A small two-wheeled stage robot has a chassis of three stacked levels, 25 mm apart. We need the plate for them: one pattern for all three, so that spares interchange. Six a year.

Positions are from the plate's centre, with +x to the rear:
- Places for M3 standoffs, not all used on every level: on a 46.5 mm radius at 0, 45, 135, 180, 225 and 315 degrees, and at (-40, 0).
- Servo brackets: M3 screws at (±25, ±22.5), and locating tabs 5.6 x 2.6 mm, 1.6 long, centred at (±25, ±31.7).
- A tail under the lowest plate, on M3 bolts from below at (34, ±17). Nobody can hold a nut above. The tail's castor, 204 mm behind the centre, may be pushed up with 7.4 N.
- Leads pass the centre through a grommet made for a 14 mm hole in 2 mm sheet.
- The wheels' inner faces are at y = ±49.6.
- Users will bolt on sensors and tie down leads.

All the features are holes through a flat plate, so I laser-cut it from 1.9 mm 5052 aluminium and anodise it black. The sheet suits the grommet and is ductile enough for clinch nuts. These go in the 4.25 mm holes at (34, ±17) and sit on top, so the tail's bolts pull them into the plate. These two holes are held to +0.08/-0: the nut's shank is nominally 4.2 mm but may measure 4.22 mm, so a 4.2 mm hole could be 0.02 mm too small to let it in.

The outline is a 100 mm circle with flats 86 mm apart. That leaves 6.6 mm to each wheel and 1.8 mm of metal outside the end standoffs' 3.4 mm holes. With 7.4 N at the castor, the tail pivots on the rim, 154 mm from the load and 16 mm from the bolts. The two bolts share 7.4 x 154 / 16 = 71 N.

The tab slots are 0.3 mm larger a side, so a printed bracket drops in. Four curved slots near the rim, straight slots, a window, two crosses and seven spare M3 holes take sensors and ties.

CAD program (build123d, mm):

```python
"""Deck."""

import math
from build123d import *

SIDES = (-1, 1)  # left, right
FREE = 0.3
M3_CLEAR = 3.4
CLINCH_HOLE = 4.25  # for an M3 self-clinching nut, +0.08/-0
SERVO_Y = 33  # from the middle plane to the outer sides of the brackets' tabs
DECK_D, DECK_W, DECK_T = 100, 86, 1.9
POST_R, POST_ANGLES = 46.5, (0, 45, 135, 180, 225, 315)
POSTS = {a: (POST_R * math.cos(math.radians(a)), POST_R * math.sin(math.radians(a))) for a in POST_ANGLES}
INNER_POST = (-40, 0)
RIM_SLOT_R, RIM_SLOT_W, RIM_SLOT_FROM, RIM_SLOT_ARC = 45, 3.6, 8, 26
DECK_BORE = 14  # takes the grommet
DECK_WINDOW, DECK_WINDOW_X = (12, 24), 31
DECK_CROSS, DECK_CROSS_AT = (16, 5.5), (-14, 15)
DECK_SLOTS = [(-22.5, 0, 19), (-32, 10, 14), (-32, -10, 14), (17, 0, 10), (13, 10, 10), (13, -10, 10), (0, 38.5, 12), (0, -38.5, 12)]  # x, y, length
DECK_SPARE_HOLES = [(40, 0), (0, 15), (0, -15), *[(x, y) for x in (-12.5, 12.5) for y in (-33, 33)]]
DECK_SLOT_W = 3.4
BRACKET_SCREW = (25, 22.5)  # from the deck's middle
BRACKET_TAB = (5.6, 2.6, 1.6)  # the servo bracket's locating tab: length, width, height
TAIL_BOLT = (34, 17)


def deck_outline(inset=0.0):
    with BuildSketch() as outline:
        Circle(DECK_D / 2 - inset)
        Rectangle(DECK_D, DECK_W - 2 * inset, mode=Mode.INTERSECT)
    return outline.sketch


outline = deck_outline()
tab_l, tab_w, _ = BRACKET_TAB
with BuildPart() as deck:
    with BuildSketch():
        add(outline)
        Circle(DECK_BORE / 2, mode=Mode.SUBTRACT)
        for start in (RIM_SLOT_FROM, 180 - RIM_SLOT_FROM - RIM_SLOT_ARC, 180 + RIM_SLOT_FROM, -RIM_SLOT_FROM - RIM_SLOT_ARC):
            with BuildLine(mode=Mode.PRIVATE) as middle:
                CenterArc((0, 0), RIM_SLOT_R, start, RIM_SLOT_ARC)
            SlotArc(middle.edge(), RIM_SLOT_W, mode=Mode.SUBTRACT)
        with Locations((DECK_WINDOW_X, 0)):
            RectangleRounded(*DECK_WINDOW, 1, mode=Mode.SUBTRACT)
        with Locations(*[(DECK_CROSS_AT[0], s * DECK_CROSS_AT[1]) for s in SIDES]):
            for turn in (0, 90):
                RectangleRounded(*DECK_CROSS, 1, rotation=turn, mode=Mode.SUBTRACT)
        for x, y, length in DECK_SLOTS:
            with Locations((x, y)):
                SlotOverall(length, DECK_SLOT_W, mode=Mode.SUBTRACT)
        with GridLocations(2 * BRACKET_SCREW[0], 2 * SERVO_Y - tab_w, 2, 2):
            RectangleRounded(tab_l + 2 * FREE, tab_w + 2 * FREE, 0.4, mode=Mode.SUBTRACT)
        with Locations(*POSTS.values(), INNER_POST, *DECK_SPARE_HOLES):
            Circle(M3_CLEAR / 2, mode=Mode.SUBTRACT)
        with Locations(*[(TAIL_BOLT[0], s * TAIL_BOLT[1]) for s in SIDES]):
            Circle(CLINCH_HOLE / 2, mode=Mode.SUBTRACT)
        with GridLocations(2 * BRACKET_SCREW[0], 2 * BRACKET_SCREW[1], 2, 2):
            Circle(M3_CLEAR / 2, mode=Mode.SUBTRACT)
    extrude(amount=DECK_T)

result = deck.part
```
